The raised cable outlet on a motor's encoder cover is open at the back so that the cable can be laid in. This part closes it and presses on the rubber bush round the cable.

Datum: the cover's back is z = 0, rearward positive; heights are from the motor axis.

- Outlet outline: 24 wide at height 20.6 and 23 at its top, height 28.6. The opening begins at height 17.9.
- Bush: 10.6 wide, heights 20.4 to 26.9, with a foot 9.2 wide that fills the opening below it down to 17.9. Both stand 0.5 proud and must be pushed flush.
- From height 26.9 to 28.6 a slot 8.4 wide opens to the back. The bush's Ø8.4 neck stands in it, axis at z = -5.6, and the space behind the neck needs filling.
- Screw holes in the cover: two, 8.4 either side of centre, height 23.4, for 2.2 mm countersunk tapping screws with Ø3.8 heads.
- Room behind: 15 mm. IP55; 60,000 a year.

This is a stiff lid with one small projection, moulded in flame-retardant, glass-filled PBT.

The plate is 1.5 mm thick and follows the outlet's tapering outline. It runs from height 17 to 28.6 mm, and so covers the opening's lower end by 0.9 mm. Its flat inner face pushes the bush in by the required 0.5 mm. The two screws sit beside the bush at nearly its mid-height, so the pressure stays even. Their 2.4 mm holes are countersunk to 3.8 mm. The heads have a short straight rim above the cone, and so stand out behind by up to 0.3 mm, which the 15 mm of room allows.

At the top a tongue 8.3 mm wide and 1.7 mm high enters the 8.4 mm slot. It reaches 3.1 mm inward and is hollowed to the neck's 4.2 mm radius, which fills the two corners behind the round neck and supports it from the back.

The plate's corners are rounded by 0.8 mm. The mould parts at the inner face.

The model, in CadQuery:

```python
"""Cable clamp. The plate that shuts the hood; z = 0 is the cover's back, y = 0 the plate's foot."""

import math
import cadquery as cq

COVER_AT, COVER_LEN = 56.5, 38.5
COVER_SIDE = 42
COVER_DRAFT = 1
HOOD_AT = 79
HOOD_TOP = 28.6
HOOD_W = 24
HOOD_TOP_W = 23
HOOD_EDGE = 0.8
CABLE_AT = 89.4
NECK_OD = 8.4
POCKET_ROOF = 26.9
CLAMP_T, CLAMP_FOOT = 1.5, 17
CLAMP_SCREW_X = 8.4
CLAMP_SCREW_Y = 23.4
SUNK_HEAD_D, CLAMP_HOLE = 3.8, 2.4


def slope(angle):
    return math.tan(math.radians(angle))


CLAMP_SPOTS = [(CLAMP_SCREW_X, CLAMP_SCREW_Y), (-CLAMP_SCREW_X, CLAMP_SCREW_Y)]
CABLE_Z = CABLE_AT - COVER_AT


def hood_width(y):
    roof = COVER_SIDE / 2 - (HOOD_AT - COVER_AT) * slope(COVER_DRAFT)
    return HOOD_W + (HOOD_TOP_W - HOOD_W) * (y - roof) / (HOOD_TOP - roof)


high, cable = HOOD_TOP - CLAMP_FOOT, CABLE_Z - COVER_LEN
plate = (
    cq.Workplane("XY")
    .polyline([
        (-hood_width(CLAMP_FOOT) / 2, 0),
        (hood_width(CLAMP_FOOT) / 2, 0),
        (HOOD_TOP_W / 2, high),
        (-HOOD_TOP_W / 2, high),
    ])
    .close()
    .extrude(CLAMP_T)
    .edges("|Z")
    .fillet(HOOD_EDGE)
)

# the tongue that fills the slot behind the bush's neck
tongue = (
    cq.Workplane("XZ", origin=(0, high, 0))
    .moveTo(0, cable / 2 + 1.25)
    .rect(NECK_OD - 0.1, -cable - 2.5)
    .extrude(HOOD_TOP - POCKET_ROOF)
    .moveTo(0, cable)
    .circle(NECK_OD / 2)
    .cutBlind(HOOD_TOP - POCKET_ROOF)
)

clamp = (
    plate.union(tongue)
    .faces(">Z")
    .workplane(origin=(0, 0, CLAMP_T))
    .pushPoints([(x, y - CLAMP_FOOT) for x, y in CLAMP_SPOTS])
    .cskHole(CLAMP_HOLE, SUNK_HEAD_D, 90)
)

result = clamp
```
